A heavy robot arm turns on its base through a spur train. This gear bridges the distance between the motor's pinion and the driven wheel. Heights are from the lower face of its bearing's inner ring, with the axis upright.

- Wheel: 125 teeth, module 3, 20°, axis 382.5 mm away, teeth from 0 to 35.
- Pinion: 25 teeth, axis 232.5 mm away on the opposite side, teeth from -3 to 34.
- Bearing: double row, 50 × 90 × 30, on a fixed pin, from 0 to 30. Above it the pin is Ø62.
- Housing: Ø416 inside, floor at -16, lid at 40.
- Peak tooth force 2.3 kN in both directions, 385 rpm, in grease.
- 20 a year.

The two centre distances leave one tooth count: 2 × 382.5 / 3 - 125 = 130. The tip diameter is 396 mm, 10 mm clear of the housing all round.

Each tooth bends both ways in every turn. Over 34 mm of shared face, 2.3 kN gives about 50 MPa at the root, which is light for carburised 16MnCr5. The hard case is there for wear. Teeth are hobbed with a standard module 3 cutter and thinned by 0.15 mm for backlash.

The blank is a plain disc 35 mm thick, as wide as the wheel's teeth. A bore 30 mm deep, 0.01 under the bearing's 90 mm, takes the outer ring from below. The last 5 mm narrow to Ø82. That shoulder rests on the outer ring, so it carries the gear's weight, and it clears the Ø62 pin by 10 mm. With the axis always upright, a press fit and this shoulder are enough. No keyway is needed, since the gear only passes torque on.

CAD program (CadQuery, mm):

```python
"""J1 idler."""

import math
import cadquery as cq


def polar(radius, angle):
    return radius * math.cos(math.radians(angle)), radius * math.sin(math.radians(angle))


LEAD_IN = 1
SNUG = 0.01
BACKLASH = 0.15
J1_IDLER_BEARING_OUTER = 90  # double row ball bearing 3210 C4
J1_IDLER = (3, 130, 0, 35)  # module, teeth, start, end
J1_IDLER_BORE = [(J1_IDLER_BEARING_OUTER - SNUG, 30), (82, 35)]  # steps from z = 0: (diameter, where the step ends)


def half_tooth(module, teeth, r, thinned=BACKLASH):
    """Half the angle that an involute tooth of 20 degrees spans at a radius."""
    pitch, involute = module * teeth / 2, lambda a: math.tan(a) - a
    base = pitch * math.cos(math.radians(20))
    return math.degrees((math.pi * module / 2 - thinned) / (2 * pitch) + involute(math.radians(20)) - involute(math.acos(min(base / r, 1))))


def teeth_outline(module, teeth, start=0, dedendum=1.25, addendum=1):
    """An involute gear; a tooth stands on +x."""
    pitch = module * teeth / 2
    root, tip = pitch - dedendum * module, pitch + addendum * module
    middle = (root + tip) / 2
    at_root, at_middle, at_tip = (half_tooth(module, teeth, r) for r in (root, middle, tip))
    sketch = cq.Workplane("XY", origin=(0, 0, start)).moveTo(*polar(root, -at_root))
    for k in range(teeth):
        a, b = 360 * k / teeth, 360 * (k + 1) / teeth
        sketch = (
            sketch.threePointArc(polar(middle, a - at_middle), polar(tip, a - at_tip))
            .lineTo(*polar(tip, a + at_tip))
            .threePointArc(polar(middle, a + at_middle), polar(root, a + at_root))
        )
        if k < teeth - 1:
            sketch = sketch.lineTo(*polar(root, b - at_root))
    return sketch.close()


module, teeth, gear_start, gear_end = J1_IDLER
(seat, shoulder), (bore, end) = J1_IDLER_BORE

body = teeth_outline(module, teeth, gear_start).extrude(gear_end - gear_start)

# bearing seat and the smaller bore behind its shoulder, with their lead-ins
hollow = (
    cq.Workplane("XZ")
    .polyline([
        (0, 0),
        (seat / 2 + LEAD_IN, 0),
        (seat / 2, LEAD_IN),
        (seat / 2, shoulder),
        (bore / 2 + LEAD_IN, shoulder),
        (bore / 2, shoulder + LEAD_IN),
        (bore / 2, end - LEAD_IN),
        (bore / 2 + LEAD_IN, end),
        (0, end),
    ])
    .close()
    .revolve(360, (0, 0), (0, 1))
)

result = body.cut(hollow)
```
